We need 800 caps a year to close the ends of a grease-packed worm gearbox on a press brake, keep the worm's bearing in place and hold a shaft seal of 18 x 30 x 7 mm. Measured from the housing's end face, the 47 mm bearing bore is open for 3.0 mm down to the bearing's outer ring, which must keep 0.05 mm of end play; four M5 threads stand on a 42 mm square round the 18 mm shaft, and the face leaves room for a radius of 42 mm. The worm turns at 700 rpm and pushes with about 2 kN, dust and scale lie outside, and on the same four screws one cap in four also carries an encoder with a 52 mm square flange, its corners rounded to 5 mm, and another one a limit switch.

Three things must share one axis here: the housing's bore, the seal and the shaft. So spigot and seal seat are turned in one chucking, from C45 bar.

The spigot is 46.95 mm in diameter for the 47 mm bore, and 2.95 mm long, which leaves the 0.05 mm of end play. Its mouth is opened to 40 mm, so only a narrow rim can touch the bearing, and only on the outer ring.

The seal sits in a 30 mm bore, 7 mm deep, against a 3 mm wall. The shaft passes that wall through a 19 mm hole, with 0.5 mm all round. A chamfer leads the seal in.

The flange is 8 mm thick and 72 mm in diameter, so the encoder's square flange rests on it right to its corners. Four 5.5 mm holes take the screws, and 2 kN of thrust is only 0.5 kN on each.

The part in FreeCAD (millimetres):

```python
"""Bearing cap. Its spigot leaves the bearing's outer ring 0.05 of end play."""

import FreeCAD as App
import Part
from FreeCAD import Vector

RUNNING_FIT = 0.05
BOX_HALF = 73
WORM_SHOULDER = 56
CROSS_SHAFT_D = 18
BEARING_D = 47
BEARING_W = 14
CAP_D = 72
CAP_T = 8
CAP_BOLT = 21
SHAFT_SEAL = (CROSS_SHAFT_D, 30, -2, 7)
CLEAR = {3: 3.4, 4: 4.5, 5: 5.5, 6: 6.6, 8: 9, 10: 11, 12: 13.5, 16: 17.5, 20: 22}


def both(half):
    return (-half, half)


def corners(u, v=None):
    return [(a, b) for a in both(u) for b in both(v or u)]


def at_z(z, spots):
    return [Vector(x, y, z) for x, y in spots]


def stepped(start, steps):
    """A shaft or bore along z from start; each step is (diameter, z of its end)."""
    cylinders, z = [], start
    for d, end in steps:
        cylinders.append(Part.makeCylinder(d / 2, end - z, Vector(0, 0, z)))
        z = end
    return cylinders[0].multiFuse(cylinders[1:]).removeSplitter()


def drill(shape, points, d, depth):
    return shape.cut([Part.makeCylinder(d / 2, depth, p) for p in points])


def round_edges(shape, rims):
    """The edges (diameter, z) about z."""
    return [edge for edge in shape.Edges if isinstance(edge.Curve, Part.Circle)
            and any(abs(2 * edge.Curve.Radius - d) < 0.15 and (edge.Curve.Center - Vector(0, 0, z)).Length < 0.01 for d, z in rims)]


def lead_in(shape, size, *rims):
    return shape.makeChamfer(size, round_edges(shape, rims))


start, (_, seat, z, width) = WORM_SHOULDER + BEARING_W - BOX_HALF + 0.05, SHAFT_SEAL
part = stepped(start, [(BEARING_D - RUNNING_FIT, 0), (CAP_D, CAP_T)])
part = part.cut(stepped(start, [(40, z), (seat, z + width), (CROSS_SHAFT_D + 1, CAP_T)]))
part = lead_in(part, 0.8, (BEARING_D, start), (seat, z), (CAP_D, CAP_T))
part = drill(part, at_z(0, corners(CAP_BOLT)), CLEAR[5], CAP_T)

result = part
Part.show(result)
```
